A lift needs a mark at mid-travel. An optical sensor rides on the moving part, and this piece stays on the fixed part and darkens it.
- Fixed face: vertical, with two M2 threads one above the other, at heights 18 and 22.2 above the bench. The face's block ends at height 24.3.
- Sensor: a 3 mm slot, open toward the face, its centre plane 4.6 to one side of the threads. The slot runs from 1 to 7 mm behind the face, above its block.
- The beam is at height 33 at mid-travel and sinks to 27.3. It must be dark everywhere below mid-travel and clear above.
- The switching height must be adjustable by ±0.5.
- Similar flags stand at 9.5 mm pitch on both sides.
- No load; indoor, dry. 200 a year.

The switching edge is simply the top of a thin vane at height 33. I cut the flag from 0.5 mm stainless 304 and bend it once: the foot lies on the fixed face and the vane reaches 6 mm back over the block, into the slot. That leaves 1 mm to the slot's floor and 1.25 on each side.

The vane starts at height 24.8. It covers the beam down to 27.3, and when the flag is set 0.5 down it comes just level with the block's top. One long slot, 2.2 wide, takes both M2 screws and gives the ±0.5 of setting, and two screws keep the edge level.

The flag is 8.25 wide, which leaves 1.25 to the next one at 9.5 pitch. Laser and one bend need no tool of their own.

CAD program (FreeCAD, mm):

```python
"""Origin flag.

z = 0 is the foot's lower edge, 15.6 above the bench at the middle setting. x = 0 is the fixed face, with +x away from its block, and y = 0 is the centre plane of the sensor's slot.
"""

import math

import FreeCAD as App
import Part
from FreeCAD import Vector

LIMIT = 5.3  # from home to each end of run, where a sensor trips; the working travel is 5
STROKE = LIMIT + 0.4  # from home to each stop; a stop from 10 mm/s at 125 mm/s2 fits in between
BASE_T, BODY_Z = 12, 30
WALL_TOP = BODY_Z - STROKE
FLAG_T = 0.5
FLAG_W = 8
FLAG_Z = 15.6
FLAG_REACH = 6
FLAG_SLOT_Y, FLAG_SLOT_W, FLAG_SCREWS, FLAG_SETBACK = 4.6, 2.2, (18, 22.2), 1.5
BEAM_Z = 33
FLAG_SET = 0.5  # each flag can be set this far up or down, and the upper one 4 mm down
FLAG_CLEAR = 0.3  # over the base, at a flag's lowest setting
FLAGS = {"lower": (WALL_TOP + FLAG_SET, BEAM_Z - LIMIT, FLAG_SET), "origin": (WALL_TOP + FLAG_SET, BEAM_Z, FLAG_SET), "upper": (BEAM_Z + LIMIT, 43, 4)}  # vane from, to; way down


def flag_face(kind):
    """The flag's foot as seen from outside: across, and up."""
    low, high, adjust = FLAGS[kind]
    edge, foot = 1.5 * FLAG_T, max(0, BASE_T + FLAG_CLEAR + adjust - FLAG_Z)
    start, end = 0 if foot else FLAG_SCREWS[0] - FLAG_SET - FLAG_Z, FLAG_SCREWS[1] + adjust - FLAG_Z  # the upper flag's foot is shorter, and its slot open below
    corners = [(FLAG_SETBACK, foot), (FLAG_W, foot), (FLAG_W, high - FLAG_Z), (edge, high - FLAG_Z), (edge, low - FLAG_Z), (FLAG_SETBACK, low - FLAG_Z)]
    shape = Part.Face(Part.makePolygon([Vector(0, y, z) for y, z in corners + corners[:1]]))
    r = FLAG_SLOT_W / 2
    left, right = FLAG_SLOT_Y - r, FLAG_SLOT_Y + r
    slot = Part.Wire([
        Part.LineSegment(Vector(0, right, start), Vector(0, right, end)).toShape(),
        Part.Arc(Vector(0, right, end), Vector(0, FLAG_SLOT_Y, end + r), Vector(0, left, end)).toShape(),
        Part.LineSegment(Vector(0, left, end), Vector(0, left, start)).toShape(),
        Part.Arc(Vector(0, left, start), Vector(0, FLAG_SLOT_Y, start - r), Vector(0, right, start)).toShape(),
    ])
    return shape.cut(Part.Face(slot))


kind = "origin"

low, high, _ = FLAGS[kind]
t = FLAG_T
sheet = flag_face(kind).extrude(Vector(t, 0, 0))

# The bend's two arcs share a centre
z = low - FLAG_Z
cx, cy = -t, 1.5 * t
outer, inner = 2 * t * math.sqrt(0.5), t * math.sqrt(0.5)
vane = Part.Wire([
    Part.LineSegment(Vector(-FLAG_REACH, -t / 2, z), Vector(cx, -t / 2, z)).toShape(),
    Part.Arc(Vector(cx, -t / 2, z), Vector(cx + outer, cy - outer, z), Vector(t, cy, z)).toShape(),
    Part.LineSegment(Vector(t, cy, z), Vector(t, 3 * t, z)).toShape(),
    Part.LineSegment(Vector(t, 3 * t, z), Vector(0, 3 * t, z)).toShape(),
    Part.LineSegment(Vector(0, 3 * t, z), Vector(0, cy, z)).toShape(),
    Part.Arc(Vector(0, cy, z), Vector(cx + inner, cy - inner, z), Vector(cx, t / 2, z)).toShape(),
    Part.LineSegment(Vector(cx, t / 2, z), Vector(-FLAG_REACH, t / 2, z)).toShape(),
    Part.LineSegment(Vector(-FLAG_REACH, t / 2, z), Vector(-FLAG_REACH, -t / 2, z)).toShape(),
])
sheet = sheet.fuse(Part.Face(vane).extrude(Vector(0, 0, high - low))).removeSplitter()

result = sheet
Part.show(result)
```
